Inside a vacuum trap, a stack of thin plates and tubular spacers stands on four rods at the corners of a 60 × 72 mm rectangle. Design the rod; we use 800 a year.

Heights are from the base's top face. Each rod enters a blind M4 hole, threaded 7.5 mm and drilled 9 mm deep. A 3.2 mm nut on the face locks it. The plates and spacers slide over it, with bores of 4.5 and 4.4 mm; the lowest spacer has a vent in its side. The column ends at about 148 mm, under two more 3.2 mm nuts.

During assembly a baffle is closed round the water tubes just above the rods, so these must end below 168 mm.

The stack weighs about 1 kg; the nuts' clamping loads the rods more. They see ammonia, hydrogen chloride and ammonium chloride, 1e-6 mbar and a 150 °C bake. No gas may stay trapped. The stack is sometimes stripped for washing.

The bores and nuts call for a plain 4 mm rod, so we cut bright 304 rod to 173 mm and thread only its ends. The shank stays at full diameter and guides the spacers.

The lower thread is 12 mm long: 6 mm in the base, 3.2 mm for the root nut and the rest spare. At 6 mm the rod stops short of the end of the tapped thread, so the nut does the locking.

That closes off a pocket under the rod. A flat 0.6 mm deep, deeper than the 0.43 mm thread, runs 11 mm up from the end. It passes the nut by 1.8 mm and lets the pocket empty into the vented spacer.

The upper thread is 25 mm long and begins about 6 mm below the first nut's seat, so the nut still clamps if the column comes out short. The rod ends at 167 mm, under the baffle's limit. A 1 mm slot in the top takes a screwdriver.

CAD program (FreeCAD, mm):

```python
"""Tie rod. Its lower end is at z = 0, so the base's top face is at z = 6."""

import FreeCAD as App
import Part
from FreeCAD import Vector

EDGE = 0.5
ROD_D = 4
ROD_L = 173
ROD_SLOT = 1
ROD_SLOT_DEPTH = 1.5
ROD_VENT, ROD_VENT_L = 0.6, 11

# the rod, with a chamfer at each end
shank = Part.makeCylinder(ROD_D / 2, ROD_L - 2 * EDGE, Vector(0, 0, EDGE))
foot = Part.makeCone(ROD_D / 2 - EDGE, ROD_D / 2, EDGE)
tip = Part.makeCone(ROD_D / 2, ROD_D / 2 - EDGE, EDGE, Vector(0, 0, ROD_L - EDGE))
tip.rotate(Vector(0, 0, 0), Vector(0, 0, 1), 90)  # the seam falls inside the slot
rod = shank.multiFuse([foot, tip])

slot = Part.makeBox(ROD_SLOT, 2 * ROD_D, ROD_SLOT_DEPTH,
                    Vector(-ROD_SLOT / 2, -ROD_D, ROD_L - ROD_SLOT_DEPTH))
vent = Part.makeBox(2 * ROD_VENT, ROD_D, ROD_VENT_L,
                    Vector(ROD_D / 2 - ROD_VENT, -ROD_D / 2, 0))  # a flat vents the blind hole
rod = rod.cut(slot).cut(vent)

result = rod
Part.show(result)
```
